The sensor hangs on a thin stem in a nitrogen vessel. At the top, one part has to close the neck, hold the stem and carry the electrical socket.

The neck's rim is the datum. The neck is 19 mm outside, with a smooth 16 mm bore 12 mm deep and one notch, 2.4 mm wide and 3.2 mm deep, that fixes the sensor's direction. The stem is 5 mm thick, holds a 1.3 mm bundle of wires, and ends 4 mm above the rim. The socket has an M7 × 0.5 thread 5.5 mm long behind a flat 8 mm collar, and faces sideways in line with the notch, 10 mm above the rim.

An operator removes the part by hand for each filling, straight up. If the vent ices up, it must let go at about 0.25 bar, before the vessel is overloaded. No tools, please. One per arm, 200 arms a year.

A thread or clamp would hold against pressure, so the cap is a plain stopper held by an O-ring alone. On a 16 mm bore, 0.25 bar pushes with 0.025 × 201 = 5 N, and ring friction and weight have to stay near that. This must be tested cold.

The stopper is 15.9 mm across and 10 mm long. Its groove, 13.4 mm in diameter and 2 mm wide, squeezes a 1.5 mm ring by 0.2 mm, a light fit for easy pulling.

It is turned from 6061. The head is 19 mm across to rest on the neck's rim, and 19 mm high, to give fingers a grip and the socket its thread.

A 5.1 mm hole from below takes the stem with epoxy and runs up to 14 mm above the rim. The socket's threaded hole breaks into it at 10 mm, so the wires turn the corner inside the cap. On the bare round head the socket's collar touches only along a line, and stands 0.9 mm off at its sides. So this hole has a spot face 8.5 mm across and 1.1 mm deep, and the collar seats all round. Bare metal is not airtight, so the socket goes in with sealant under its collar, to keep damp air out of the stem. A reamed 2 mm hole just below the head holds a pin that drops into the notch and sets the direction.

CAD program (CadQuery, mm):

```python
"""Probe cap."""

import cadquery as cq

BOND = 0.1  # goes onto the hole that the stem is set in with epoxy

CAP_BORE = 16
CAP_L = 10
CAP_H = 19
CAP_GROOVE = (13.4, 2)
CAP_GROOVE_Z = -6.5
CAP_KEY_D = 2
CAP_KEY_Z = -1.8
CAP_SOCKET_Z = 10
PROBE_D = 5
PROBE_CAP = [(7.3, -CAP_L), (CAP_BORE / 2 - 0.05, 0.7 - CAP_L), (CAP_BORE / 2 - 0.05, 0), (9, 0), (9.5, 0.5), (9.5, CAP_H - 1), (8.5, CAP_H)]

cap = (
    cq.Workplane("XZ")
    .polyline(PROBE_CAP + [(0, CAP_H), (0, -CAP_L)])
    .close()
    .revolve(360, (0, 0, 0), (0, 1, 0))
)

groove = (
    cq.Workplane("XY", origin=(0, 0, CAP_GROOVE_Z))
    .circle(CAP_BORE)
    .circle(CAP_GROOVE[0] / 2)
    .extrude(CAP_GROOVE[1] / 2, both=True)
)

# stem hole, with its drill point
stem_d = PROBE_D + BOND
stem_top = CAP_SOCKET_Z + 4
stem_hole = (
    cq.Workplane("XZ")
    .polyline([(0, -CAP_L), (stem_d / 2, -CAP_L), (stem_d / 2, stem_top), (0, stem_top + 0.3 * stem_d)])
    .close()
    .revolve(360, (0, 0, 0), (0, 1, 0))
)

# a flat for the socket's collar
socket_face = cq.Workplane("XZ", origin=(0, 9.5, CAP_SOCKET_Z)).circle(8.5 / 2).extrude(1.1)
socket_thread = cq.Workplane("XZ", origin=(0, 8.4, CAP_SOCKET_Z)).circle(7 / 2).extrude(6.9)
key_hole = cq.Workplane("XZ", origin=(0, CAP_BORE / 2, CAP_KEY_Z)).circle(CAP_KEY_D / 2).extrude(4.6)

result = (
    cap.cut(groove)
    .cut(stem_hole)
    .cut(socket_face)
    .cut(socket_thread)
    .cut(key_hole)
)
```
